A shaft in a swivel drive is held axially by a circlip behind its tail bearing, and it must have no end play. Design the piece that fills the gap between the two.

Take the bearing's outer end face as datum. The shaft there is 25.01 mm in diameter. The bearing's inner ring, which turns with the shaft, offers a face out to 28.8 mm; the stationary outer ring starts at 28.9 mm and must not be touched. The circlip is 1.2 mm thick, and the groove wall that it bears on is nominally 2.2 mm from the datum. Tolerances of shaft, housing and bearings shift that distance from one drive to the next, and the fitter can measure it.

An outward pull of up to 750 N passes through the piece. It runs in grease, away from coolant. One per drive, 300 drives a year.

The gap is nominally 2.2 − 1.2 = 1.0 mm but differs in every drive, so no fixed thickness removes the play. I make a plain ring, nominally 1 mm thick, whose second face is ground to what each drive needs. Grinding can only thin it, and each of the shaft's two bearings may be up to 0.12 mm narrower than nominal, which widens the gap by up to 0.24 mm. So the blanks are made 1.5 mm thick, which leaves 0.26 mm for the shaft, the housing and the play in the bearings; the program shows the ring as ground for the nominal gap. At 300 a year that is simpler than holding every length in the stack to hundredths, and one solid ring replaces a pack of thin shims.

The bore is 25.1 mm, which slips over the 25.01 mm shaft. The outside is 28.6 mm: it uses nearly all of the inner ring's face and stays 0.15 mm a side short of the stationary ring.

The load is light. 750 N over the 148 mm² face is 5 MPa, so C45 needs no hardening. The ring is turned and parted from tube, then ground on both faces so that they are flat and parallel. In grease it needs no plating.

CAD program (CadQuery, mm):

```python
"""Set ring."""

import cadquery as cq

SET_RING = (25.1, 28.6, 1)  # bore, outside, nominal thickness; ground at assembly from a 1.5 blank to the gap measured in each drive

bore, outside, thickness = SET_RING
ring = cq.Workplane("XY").circle(outside / 2).circle(bore / 2).extrude(thickness)

result = ring
```
